A disconnector's steel shaft turns 70° by hookstick in two 4 mm steel frame plates, out in salt rain at -25 to +40 °C, and needs a bearing in each, 3,000 a year. From the plate's outer face, the shaft's journal of 24.9 mm runs from a 28 mm shoulder 8.6 mm inside to a retaining ring 4.6 mm outside, the plate's bore is 30 mm, and the shaft should keep about 0.6 mm of end play each way. In the worst case a man hangs on the blocked lever, whose linkage pulls the same way as he does, and the bearing near it carries 4.2 kN at rest.

A 4 mm plate is too narrow a bearing, and steel on steel would rust together in salt air. A turned brass bush solves both. It is 12 mm long in all, so the worst load presses it with 4,200 N / (25 x 12 mm) = 14 MPa, which brass carries easily at rest.

The body is 30.06 mm across and is pressed into the 30 mm bore. It is 8 mm long and so stands 4 mm proud inside, where the shaft's shoulder meets brass and not the plate. Outside, a flange of 36 x 4 mm stops the bush against the plate and gives the retaining ring a face to run on. Between shoulder and ring there are 13.2 mm, which leaves the 0.6 mm each way.

The bore is cut to 25 mm, 0.1 mm wider than the journal. The plate squeezes the thin wall inward by nearly the whole 0.06 mm of the press fit, so about 0.04 mm of play stays there, which is enough for a shaft that is turned slowly by hand. Seat and bore are cut in one chucking, so they are concentric. A 0.5 mm chamfer at the body's end helps the bush to start in its hole.

CAD program (OpenSCAD, mm):

```openscad
// Shaft bush.

$fn = 96;

MAIN_JOURNAL_D = 25;
MAIN_BUSH_SEAT = 30;

seat_d = MAIN_BUSH_SEAT + 0.06;
flange_d = 36;
z_bottom = -8;
z_top = 4;
size = 0.5;  // chamfer on the outer rims at both ends

rotate_extrude()
    polygon([
        [MAIN_JOURNAL_D / 2, z_bottom],
        [seat_d / 2 - size, z_bottom],
        [seat_d / 2, z_bottom + size],
        [seat_d / 2, 0],
        [flange_d / 2, 0],
        [flange_d / 2, z_top - size],
        [flange_d / 2 - size, z_top],
        [MAIN_JOURNAL_D / 2, z_top]
    ]);
```
